- Hollow shaft of a wrist motor in a robot: 4,800 rpm, 4.2 N m at peak.
- Datum: the reducer's flat back, on which the motor's housing sits, lengths running rearward.
- The reducer's input ends at 6 mm, with a Ø29 bore and six M2.5 threads on a 38 circle. Screw tips must stay 1 mm clear of a standing face at 2 mm.
- The magnet ring is bonded on: bore Ø45, from 8 to 34 mm.
- Bearing 30 × 42 × 7, its inner ring starting at 40 mm.
- The brake's hub, Ø30, lies between 47 and 65.3 mm. Its flat, 0.7 deep, starts at 50.7 mm and takes 1.5 N m.
- An encoder disc, bore Ø29 with the same flat, starts at 65.5 mm and ends by 72.5. Its M3 set screw presses on the flat at 69.5 mm.
- A standing or slowly turning cable tube, Ø25, passes through.
- 600 a year.

The Ø25 tube inside and the Ø30 bearing outside leave little wall. I turn it from steel tube, C45, so that the brake's hub doesn't wear the flat. The bore is Ø26.5, 0.75 mm clear of the cable tube. At the brake's flat 1.05 mm of wall remains. There 1.5 N m makes about 1 MPa of shear, so the brake's torque is harmless. The encoder's set screw presses on the same thin wall. Drawn up fully, to about 0.9 N m, it would push with 1,500 N and could dent the tube. It must be tightened to 0.1 N m only, with thread locker: that makes about 170 N, ample for a light disc that the flat drives.

From the front come a Ø28.97 pilot for the reducer's bore, a collar that stops the magnet ring at 8 mm, the Ø44.97 rotor seat, a shoulder at 40 mm for the bearing, and the Ø30 journal. A step to Ø29 at 65.5 mm places the encoder disc.

Six screws hold the shaft to the reducer. Their heads sink 19 mm into the rotor seat, which leaves 9 mm of steel under them. An M2.5 × 12 screw then has 3 mm of thread, and its tip stays 1 mm clear of the standing face. One milled flat drives both brake and encoder.

CAD program (FreeCAD, mm):

```python
"""Small rotor shaft."""

import FreeCAD as App
import Part
from FreeCAD import Vector

MOTOR_DISC = (0.5, 2)
READER = (3, 7.5)
SEAT_STEP = 0.5
CLEAR = {2.5: 2.9, 3: 3.4, 4: 4.5, 5: 5.5, 6: 6.6, 8: 9, 10: 11, 16: 18}

# A frameless servo motor with its housing, rear bearing, brake and encoder. Lengths run back from the reducer
STACK = 22
BORE = 45  # rotor
WINDING = 5  # overhang at each end
LEAD_ROOM = 6
SPIGOT = 2  # of the reducer, and of the end shield
NOSE = 6  # the end of the reducer's input
NOSE_BORE = 29
NOSE_PCD = 38
NOSE_M = 2.5
NOSE_L = 12
SHIELD_T = 7
JOURNAL = 30
SHAFT_BORE = 26.5
BRAKE_L = 15

START = NOSE + 4  # of the lamination stack
HOUSING_L = START + STACK + WINDING + LEAD_ROOM
BACK = HOUSING_L + SHIELD_T  # the face that carries the brake
BRAKE_BACK = BACK + BRAKE_L
LENGTH = BRAKE_BACK + READER[1]  # to the shaft's end
SHAFT_SEAT = JOURNAL - 2 * SEAT_STEP  # of the encoder's motor disc

BEARING_W, WAVE_H, BRAKE_PILOT = 7, 2, 1  # the rear bearing, the wave spring that loads its outer ring, and the brake's pilot behind that
BEARING_IN = BEARING_W + WAVE_H + BRAKE_PILOT
FLAT = 0.7
NOSE_CLEAR = 1  # between the tips of the nose screws and the standing face of the reducer's spigot
NOSE_GRIP = NOSE_L - (NOSE - SPIGOT) + NOSE_CLEAR  # shaft under the heads of the nose screws
ROTOR_SEAT_END = START + STACK + 2


def outline(points):
    """A closed face through (radius, z); a third number chamfers that corner."""
    corners = [Vector(p[0], 0, p[1]) for p in points]
    path = []
    for i, p in enumerate(points):
        corner = corners[i]
        if len(p) > 2:
            before = corners[i - 1] - corner
            after = corners[(i + 1) % len(corners)] - corner
            path.append(corner + before * (p[2] / before.Length))
            path.append(corner + after * (p[2] / after.Length))
        else:
            path.append(corner)
    return Part.Face(Part.makePolygon(path + [path[0]]))


def turned(profile):
    """The body of revolution about z of a profile of (radius, z)."""
    return outline(profile).revolve(Vector(0, 0, 0), Vector(0, 0, 1), 360)


def rotor_shaft_profile():
    """Pilot in the reducer's input, collar, rotor seat, bearing shoulder, journal, and the seat of the encoder's motor disc."""
    bore, pilot, seat, journal = SHAFT_BORE / 2, NOSE_BORE / 2 - 0.015, BORE / 2 - 0.015, JOURNAL / 2
    front, collar, end, shoulder = NOSE - 3, NOSE + 2, ROTOR_SEAT_END, BACK - BEARING_IN
    disc_seat, disc_stop = SHAFT_SEAT / 2, BRAKE_BACK + MOTOR_DISC[0]
    return [(bore, front, 0.3), (pilot, front, 0.3), (pilot, NOSE), (seat + 2, NOSE), (seat + 2, collar), (seat, collar), (seat, end, 0.3),
            (journal + 1.4, end), (journal + 1.4, shoulder), (journal, shoulder), (journal, disc_stop), (disc_seat, disc_stop), (disc_seat, LENGTH, 0.3), (bore, LENGTH, 0.3)]


def rotor_shaft_holes():
    end = ROTOR_SEAT_END
    head_d, head_depth = 2 * NOSE_M, end - NOSE - NOSE_GRIP
    depth = end - NOSE + 1
    hole = Part.makeCylinder(CLEAR[NOSE_M] / 2, depth + 1, Vector(NOSE_PCD / 2, 0, end - depth))
    head = Part.makeCylinder(head_d / 2, head_depth + 1, Vector(NOSE_PCD / 2, 0, end - head_depth))
    cutter = hole.fuse(head).removeSplitter()
    return [cutter.rotated(Vector(0, 0, 0), Vector(0, 0, 1), 360 * k / 6) for k in range(6)]


def drive_flat():
    """What the flat takes from the journal."""
    return Part.makeBox(5, 30, 60, Vector(JOURNAL / 2 - FLAT, -15, BACK + 0.5))


result = turned(rotor_shaft_profile()).cut(drive_flat())
for hole in rotor_shaft_holes():
    result = result.cut(hole)
result = result.removeSplitter()

Part.show(result)
```
